Lower leg link of a small biped, in one of two hands. Ten of this hand a year.

Datum: the knee axis, with the leg hanging straight. A 4 mm knee pin ends in a bonded metal bush: body 8.9 × 11, flange 12 × 2. The link must also carry a lever pin 50 mm from the knee, 45° forward of straight up. That pin runs in two flanged bearings, 4 × 9 × 4, with a 4 mm spacer between. A push rod acts on it with up to 180 N, which puts up to about 5.3 N m on the knee.

Below, the foot's swivel is held by a plug in a carbon tube, 9.525 mm outside and 57 long. The tube lies on the leg's centreline and its lower end is 71 mm under the knee.

The thigh's own knee boss, 18 mm across, turns 1 mm beside this link's. The thigh has a wedge 15 to 30 mm above the knee, which reaches 2 mm past the shank's middle plane. Its front and back flanks each run parallel to a line through the knee axis, 40° to that side of the thigh, and 7.5 mm inside it. It must stop this link at 0° (straight) and at 140° of bend.

Lever and shank carry the same moment across the knee, so I make them one piece and need no joint between them. The lever is 12 mm thick and 14 wide, with a web into the shank. Its flank is filled out to form a flat pad, which meets the thigh's wedge at 0°. The shank's own flank meets it at 140°.

The shank is a bar of 15 × 14 mm with rounded corners, bored 9.8 mm for the tube and its glue. With 5.3 N m at its root, the plastic alone would see about 14 MPa; the tube relieves it and gives the swivel plug a firm seat.

The knee boss is 18 mm across and 13 long, with a recess for the bush's flange.

It is ABS, printed flat on the lever, so bending runs along the beads. Bush and bearing seats are reamed, because print tolerance would show up as play at the foot.

The model, in build123d:

```python
"""Shank B. The origin is on the knee axis; y runs down the leg, z along the axis toward the thigh, and forward is -x. make_shank draws the other hand, with x forward."""

import math
from build123d import *

LEVER = 50
LEVER_ANGLE = 45
KNEE_RANGE = (0, 140)  # between two hard stops, which keep lever and push rod out of line
HORN_T = 2
BEARING = (4, 9, 4, 10.3)
IDLER_BEARING = (4, 16, 5, 18)
KNEE_BEARING, YAW_BEARING = (4, 11, 4, 12.5), (4, 13, 5, 15)  # F694ZZ and F624ZZ, which bear 350 and 490 N at rest
KNEE_SPAN = 17
PRESS = 0.02
LEAD_IN = 0.3
SEAT_D = BEARING[1] - PRESS
BEARING_W, FLANGE_T = BEARING[2], 1  # flanges and pin hold each bearing in; the grip only takes up play
PAIR_PLAY = 0.4
FLANGE_RECESS, IDLER_RECESS, KNEE_RECESS, YAW_RECESS = (sizes[3] + 0.3 for sizes in (BEARING, IDLER_BEARING, KNEE_BEARING, YAW_BEARING))
WASHER_T = 1
BUSH_SEAT = 9
BUSH_FLANGE_D = 12
BUSH_FLANGE = 2
SERVO_FACE = 9
HORN_FACE = SERVO_FACE + HORN_T
LINK_T = 12
LINK_IN = HORN_FACE + WASHER_T
EYE_R = 9
LINK_EDGE = 1
LEVER_W, SHANK_W, SHANK_T, SHANK_CORNER, SHANK_END = 14, 15, 14, 4, 72
LINK_OUT, EYE_IN, EYE_OUT = LINK_IN + LINK_T, -SHANK_T / 2, LINK_T - SHANK_T / 2  # the knee lever lies in the shank's plane
KNEE_IN = LINK_OUT - KNEE_SPAN
STOP_ANGLE = 180 - KNEE_RANGE[1]
STOP_PAD = 23
TUBE_L = 57
TUBE_SEAT = 9.8
CUT = Mode.SUBTRACT


def rod(at, along, d, length, mode=Mode.ADD):
    with Locations(Plane(at, z_dir=along)):
        Cylinder(d / 2, length, align=(Align.CENTER, Align.CENTER, Align.MIN), mode=mode)


def bore(at, along, d, depth):
    rod(at, along, d, depth, CUT)


def side_plane(y):
    """The plane at y on which sketches lie in x and z; it extrudes toward -y, up the leg."""
    return Plane.XZ.offset(-y)


def led_bore(at, along, d, depth):
    """A bore with a lead-in chamfer at its mouth."""
    bore(at, along, d, depth)
    with Locations(Plane(at, z_dir=along)):
        Cone(d / 2 + LEAD_IN, d / 2 - LEAD_IN, 2 * LEAD_IN, align=(Align.CENTER, Align.CENTER, Align.MIN), mode=CUT)


def bearing_seat(at, along, depth, d=SEAT_D, recess=FLANGE_RECESS, sunk=FLANGE_T):
    """A reamed bore behind a recess for the flange."""
    bore(at, along, recess, sunk)
    led_bore(Vector(at) + Vector(along) * sunk, along, d, depth - sunk)


def bearing_seats(x, y, z0, z1, d=SEAT_D, recess=FLANGE_RECESS):
    bearing_seat((x, y, z0), (0, 0, 1), z1 - z0, d, recess)
    bearing_seat((x, y, z1), (0, 0, -1), BEARING_W, d, recess, FLANGE_T + PAIR_PLAY)


def point(frame, *p):
    return (frame * Pos(*p)).position


LEVER_PIN = LEVER * math.sin(math.radians(LEVER_ANGLE)), LEVER * math.cos(math.radians(LEVER_ANGLE))


def make_shank():
    """Knee boss, lever and shank in one piece, bored for its carbon core."""
    pin, pad = (LEVER_PIN[0], -LEVER_PIN[1]), Rot(0, 0, STOP_ANGLE - KNEE_RANGE[0] - 90)
    with BuildPart() as p:
        with BuildSketch(Plane.XY.offset(EYE_IN)):
            with Locations(Rot(0, 0, LEVER_ANGLE - 90)):
                Rectangle(LEVER, LEVER_W, align=(Align.MIN, Align.CENTER))
            with Locations((0, 0), pin):
                Circle(EYE_R)
            Polygon((0, 0), (pin[0] * 0.65, pin[1] * 0.5), (SHANK_W / 2, 16), (0, 16), align=None)  # web to the shank
            Polygon((0, 0), *[tuple(point(pad, x, -SHANK_W / 2, 0))[:2] for x in (0, STOP_PAD)], pin, align=None)  # meets the thigh's wedge
        extrude(amount=LINK_T)
        chamfer(p.edges().group_by(Axis.Z)[-1], LINK_EDGE)
        rod((0, 0, EYE_IN), (0, 0, 1), 2 * EYE_R, KNEE_IN - EYE_IN)
        with BuildSketch(side_plane(SHANK_END)):
            RectangleRounded(SHANK_W, SHANK_T, SHANK_CORNER)
        extrude(amount=SHANK_END)
        led_bore((0, SHANK_END, 0), (0, -1, 0), TUBE_SEAT, TUBE_L + WASHER_T)
        bore((0, 0, KNEE_IN), (0, 0, -1), 2 * EYE_R + 2, WASHER_T)
        bore((0, 0, EYE_IN), (0, 0, 1), BUSH_FLANGE_D + 0.5, BUSH_FLANGE)
        led_bore((0, 0, EYE_IN + BUSH_FLANGE), (0, 0, 1), BUSH_SEAT, SHANK_T)
        bearing_seats(*pin, EYE_IN, EYE_OUT)
    return p.part


shank = make_shank()
part = shank
plane = Plane.YZ

with BuildPart() as p:
    mirror(part, plane)

result = p.part
```
